- Supports the thin end of a wheel axle in the gear cover of a robot vacuum's drive.
- Datum: the floor of the seat in the cover; distances run into the case.
- Seat: PC-ABS boss, 10.6 mm outside, from 0 to 2.3 mm. A 5.2 mm hole passes through its floor. The bearing goes in from the open side. The seat's bore is made to suit it: 0.06 mm over its outside diameter, with six crush ribs that stand in to 0.09 mm under it.
- Axle: ground steel, 2.92 mm, up to 3.75 mm; beyond that it widens in a cone.
- Neighbour: a gear wheel of 12.6 mm radius turns about an axis 16.45 mm away, from 2.7 mm onward.
- Up to 40 N radial at 133 rpm, for seconds; 500 hours without service.
- 200,000 a year.

Pressed and sintered bronze, filled with a PAO oil that the plastic bears, suits this slow shaft and needs no machining after the press. The bore is 3.0 mm, for 0.08 mm of play.

Length is the scarce thing. A bush flush with the boss would have about 1.9 mm of bore between its chamfers, and 40 N would load it with 7 MPa. I let it stand 1 mm out of the boss. At 3.3 mm long it has 2.9 mm of bearing and 4.6 MPa, and still ends 0.45 mm before the cone.

The part that stands out passes the gear wheel, which leaves 16.45 - 12.6 = 3.85 mm of radius. An outside diameter of 7 mm keeps 0.35 mm clear. It also covers the 5.2 mm hole, so the bush rests on the seat's floor. Only the end that is pressed into the seat has an outside chamfer, of 0.3 mm.

The part in OpenSCAD (millimetres):

```openscad
// Tail bush. Its free end is z = 0, and Z runs toward the seat's floor, which is at z = 3.3.

$fn = 96;

TAIL_D = 3;
TAIL_BUSH_D = 7;
TAIL_BUSH_Y = [-19.3, -22.6];

// A half section (radius, z), to be revolved about Z.
function bush_section(bore, outside, start, end) =
    let (r0 = bore / 2, r1 = outside / 2)
    [
        [r1, end - 0.3], [r1 - 0.3, end],
        [r0 + 0.2, end], [r0, end - 0.2],
        [r0, start + 0.2], [r0 + 0.2, start],
        [r1, start]
    ];

module bush() {
    rotate_extrude()
        polygon(bush_section(TAIL_D, TAIL_BUSH_D, 0, TAIL_BUSH_Y[0] - TAIL_BUSH_Y[1]));
}

bush();
```
